A small cable box needs a lid that also carries its M16 connector. Take the box's top face as Z = 0 and its middle as the origin. The box is 34 × 32 mm and stands in a slot 33 mm wide (Y ±16.5), which the lid shares and whose sides rise up to 16 mm above the lid. An O-ring lies in the box's top, in a groove from 25.5 to 28.5 mm diameter. Two M3 screws at (13, −12) and (−13, 12) pass through lid and box into the bracket below. The connector sits on the axis: rear thread M16×1, 4 mm long, with a 19 mm hexagon above the lid that a spanner must reach. Users pull on its cable, and coolant mist surrounds it. Quantity: 200 a year.

The connector brings 4 mm of M16×1 thread, so a 4 mm lid uses all of it: four turns in aluminium 6061-T6, with no loose nut inside the box. Medium threadlocker fills the thread, which would otherwise let mist into the box, and keeps the connector from working loose.

The lid repeats the box's 34 × 32 mm outline with 3 mm corners. It covers the O-ring groove fully and keeps 0.5 mm on each side of the slot. Its underside stays plain, because the groove is in the box.

The M3 screws are countersunk, so their heads keep clear of a spanner on the connector's hexagon. The 6.8 mm countersinks still leave 0.6 mm to the edges. The slot's sides do stand in the way of an open 19 mm spanner, which is about 40 mm wide, so the connector is tightened before the lid goes into the slot. After that a deep 19 mm socket, about 27 mm across, still reaches the hexagon with the cable unplugged.

Outline, thread and holes are all cut from the top in one clamping. Facing off the holding stock then makes the flat sealing side.

CAD program (CadQuery, mm):

```python
"""Connector lid."""

import cadquery as cq

HOOD_X = 17
HOOD_Y = 16
HOOD_R = 3
HOOD_LID_T = 4
HOOD_SCREWS = ((13, 12), (-13, -12))

result = (
    cq.Workplane("XY")
    .rect(2 * HOOD_X, 2 * HOOD_Y)
    .extrude(HOOD_LID_T)
    .edges("|Z")
    .fillet(HOOD_R)
    .faces(">Z")
    .workplane(origin=(0, 0, HOOD_LID_T))
    .hole(16)  # M16 connector
    .pushPoints([(x, -y) for x, y in HOOD_SCREWS])
    .cskHole(3.4, 6.8, 90)
)
```
